Two carbon brushes, each 10 mm around the commutator, 12.5 mm along it and 25 mm long, slide in this holder towards a commutator of 95 mm diameter and may wear by 9 mm. It bolts to the front face of an insulating ring with two M4 screws, 59 mm from the axis and 13 mm either side of the holder's centre line; the brushes' centres lie 19 and 40 mm in front of that face. A shoulder screw with M5 thread, 70 mm from the axis and 17 mm aside, carries both brush springs, whose fingers press from outside, and one M4 terminal joins the brushes' pigtails to the supply leads, which also feed a second holder: 26 A, or 65 A for seconds. The housing's bore is 187 mm, and 1,600 holders are made yearly.

As the holder is live and carries threads, it is cut from free-machining brass bar. One piece keeps both pockets in line.

It starts 2.5 mm above the commutator and is 18 mm high. A new brush stands 4.5 mm out of the top. After 9 mm of wear it has sunk 4.5 mm below, and the open pocket lets the spring's finger follow. The pockets are milled and then broached square to 10.15 × 12.65 mm; the 0.15 mm of play lets the brush slide without tilting much.

Between the pockets 8.35 mm of brass remains, which takes the M4 terminal thread midway between the brushes. Side walls are 2.4 mm. At the ring the block spreads into an ear 46 mm wide and 12 mm thick. It takes both fixing screws and gives the spring's arbor a full M5 thread.

CAD program (CadQuery, mm):

```python
"""Brush holder. x points outward and starts 50 mm from the commutator's axis; z = 0 is the ring's front face, with the brushes at negative z."""

import cadquery as cq

PITCH = {3: 0.5, 4: 0.7, 5: 0.8, 6: 1, 8: 1.25, 10: 1.5, 12: 1.5, 20: 1.5, 24: 1.5}
CLEAR = {3: 3.4, 4: 4.5, 5: 5.5, 6: 6.6, 8: 9}
TRACK_AT = 365
TRACK_L = 44
REAR_WEB_AT = 430.5
ROCKER_T = 14
ROCKER_AT = REAR_WEB_AT - ROCKER_T
BRUSH_T = 10
BRUSH_W = 12.5
BRUSH_STEP = 10.5
BRUSH_PLAY = 0.15
BRUSH_MID = TRACK_AT + TRACK_L / 2
HOLDER_H = 18
HOLDER_HALF = 7.5
HOLDER_L = 48.5
EAR_H = 26
EAR_HALF = 23
EAR_T = 12
EAR_CORNER = 5
EAR_SCREW = 13
ARBOR_UP = 20
ARBOR_ASIDE = 17
HOLDER_MID = BRUSH_MID - ROCKER_AT


def tapped_room(size, depth):
    """A tapped hole's room, drilled along -x from the origin; the thread is plain at its major diameter."""
    d = round(size - PITCH[size], 1)
    drilled = depth + 3 * PITCH[size]
    return (
        cq.Workplane("XY")
        .polyline([(0, 0), (0, size / 2), (-depth, size / 2), (-depth, d / 2),
                   (-drilled, d / 2), (-drilled - 0.3 * d, 0)])
        .close()
        .revolve(360, (0, 0, 0), (1, 0, 0))
    )


BRUSH_POCKET = (BRUSH_T + BRUSH_PLAY, BRUSH_W + BRUSH_PLAY)

ear = (
    cq.Workplane("XY", origin=(EAR_H / 2, 0, -EAR_T))
    .box(EAR_H, 2 * EAR_HALF, EAR_T, centered=(True, True, False))
    .edges("|Z").fillet(EAR_CORNER)
    .faces(">Z").workplane(origin=(0, 0, 0))
    .pushPoints([(HOLDER_H / 2, side * EAR_SCREW) for side in (1, -1)])
    .hole(CLEAR[4])
    .faces(">Z").workplane(origin=(0, 0, 0))
    .pushPoints([(ARBOR_UP, ARBOR_ASIDE)])
    .hole(5)
)

pockets = (
    cq.Workplane("YZ")
    .pushPoints([(0, HOLDER_MID - BRUSH_STEP), (0, HOLDER_MID + BRUSH_STEP)])
    .rect(*BRUSH_POCKET)
    .extrude(HOLDER_H)
)

holder = (
    cq.Workplane("XY", origin=(0, 0, -HOLDER_L))
    .box(HOLDER_H, 2 * HOLDER_HALF, HOLDER_L, centered=(False, True, False))
    .union(ear)
    .cut(pockets)
    .cut(tapped_room(4, 11).translate((HOLDER_H, 0, HOLDER_MID)))
)

result = holder
```
